On top of a relay's clear cover goes a cap that hides the works, shows a lamp and an orange flag, keeps the top IP40, and ends 2.8 mm above the roof, where the socket's clip closes. From the centre of the 26.4×20.4 mm roof, x rearward, there are two slots, 6.0×1.5, at (−1, −3.35) and (6, 3.35), each with a 2.6 wide tooth, 0.4 proud of its outer side and ending 2.9 below the roof's top; ribs 1.5 high, outer faces 18.1 apart, from x −11.9 (right) and −1.4 (left) to 11.9; and a 3.8×3.5 light guide, 2.0 high, at (8.4, 6.5). The flag, 1.4 below the roof's top, appears from x −9.2 to −7.2 and y 3.8 to 7.9, and must be hidden ahead of that; the relay is pulled out by its cover, not by this part, and 2,000,000 a year are made for 55 °C air.

Two loops hold the cap, so it needs no screws or glue. Each is 1.0 mm thick, hangs through a roof slot and snaps over its tooth. From root to tooth it is 4.5 mm long, so 0.3 mm of bending, past 0.1 of play, strains it 1.5 × 1.0 × 0.3 / 4.5² = 2.2 %, which tough PC-ABS V0 bears. It is injection moulded, with slides for the windows in the loops.

The flag lies below the roof, and 2.8 mm of cap above it would narrow the view. I sink that front corner by 1.7 mm, which leaves a 1.1 mm floor on the roof, and bevel the 3.0 × 4.4 mm window. The lamp's window clears the light guide by 0.1 mm a side.

Top and skirt are 1.2 mm thick, close to the floor's 1.1, so the moulding cools evenly. The skirt fits over the ribs with 0.05 mm a side. Ahead of the flag's window the floor is closed right to the front edge. The resting flag stands under it, from x −12.0 rearward, and a narrow slot there, from x −12.3 to −11.1, would show a strip of orange 0.9 × 4.1 mm through the clear roof while the relay is off.

The model, in build123d:

```python
"""Cap. x and y start from the roof's centre; z = 0 lies 43.6 mm below the roof's top."""

from build123d import *

DRAFT = 0.5
HEIGHT = 46.4
CORNER = 0.7
CLOSE = 0.05
ROOF_Z = 43.6
CAP_L, CAP_W, CAP_WALL = 26.6, 20.6, 1.2
STEP_X, STEP_Y, STEP_Z = -3.4, 0.7, 44.7
LAMP_WINDOW, LAMP_WINDOW_SIZE = (8.4, 6.5), (4.0, 3.7)
FLAG_WINDOW, FLAG_WINDOW_SIZE = (-7.7, 6.1), (3.0, 4.4)  # the floor ahead of it hides the resting flag
CLIPS, CLIP_Y, CLIP_W, CLIP_T = [(-1, -1), (6, 1)], 4.0, 5.8, 1.0  # x and side of each loop
BARB_W = 2.6
BARB_Z = 40.7
CLIP_Z = 39.6

inside = HEIGHT - CAP_WALL
with BuildPart() as cap:
    with BuildSketch(Plane.XY.offset(ROOF_Z)):
        RectangleRounded(CAP_L, CAP_W, CORNER)
    extrude(amount=HEIGHT - ROOF_Z, taper=DRAFT)
    with BuildSketch(Plane.XY.offset(HEIGHT)):  # sunken corner
        with Locations((STEP_X, STEP_Y)):
            Rectangle(20, 20, align=(Align.MAX, Align.MIN))
    extrude(amount=STEP_Z - HEIGHT, taper=15, mode=Mode.SUBTRACT)
    fillet(cap.faces().sort_by(Axis.Z)[-1].edges(), 0.25)
    with BuildSketch(Plane.XY.offset(ROOF_Z)):  # hollow
        RectangleRounded(CAP_L - 2 * CAP_WALL, CAP_W - 2 * CAP_WALL, 0.3)
        with Locations((STEP_X + 1, STEP_Y - 1)):
            Rectangle(20, 20, align=(Align.MAX, Align.MIN), mode=Mode.SUBTRACT)
    extrude(amount=inside - ROOF_Z, mode=Mode.SUBTRACT)
    for x, s in CLIPS:  # loops that snap over the cover's teeth
        with BuildSketch(Plane.XZ.offset(-s * (CLIP_Y - CLIP_T / 2))):
            with Locations((x, inside)):
                Rectangle(CLIP_W, inside - CLIP_Z, align=(Align.CENTER, Align.MAX))
            with Locations((x, ROOF_Z)):
                RectangleRounded(BARB_W + 0.6, ROOF_Z - BARB_Z + CLOSE, 0.3, align=(Align.CENTER, Align.MAX), mode=Mode.SUBTRACT)
        extrude(amount=CLIP_T / 2, both=True)
    with BuildSketch(Plane.XY.offset(STEP_Z - 0.4)):  # bevel round the flag's window
        with Locations(FLAG_WINDOW):
            Rectangle(*FLAG_WINDOW_SIZE)
    with BuildSketch(Plane.XY.offset(STEP_Z)):
        with Locations(FLAG_WINDOW):
            Rectangle(*[size + 2.2 for size in FLAG_WINDOW_SIZE])
    loft(mode=Mode.SUBTRACT)
    with BuildSketch(Plane.XY.offset(ROOF_Z)):
        for at, size in (LAMP_WINDOW, LAMP_WINDOW_SIZE), (FLAG_WINDOW, FLAG_WINDOW_SIZE):
            with Locations(at):
                Rectangle(*size)
    extrude(amount=HEIGHT - ROOF_Z, mode=Mode.SUBTRACT)

result = cap.part
```
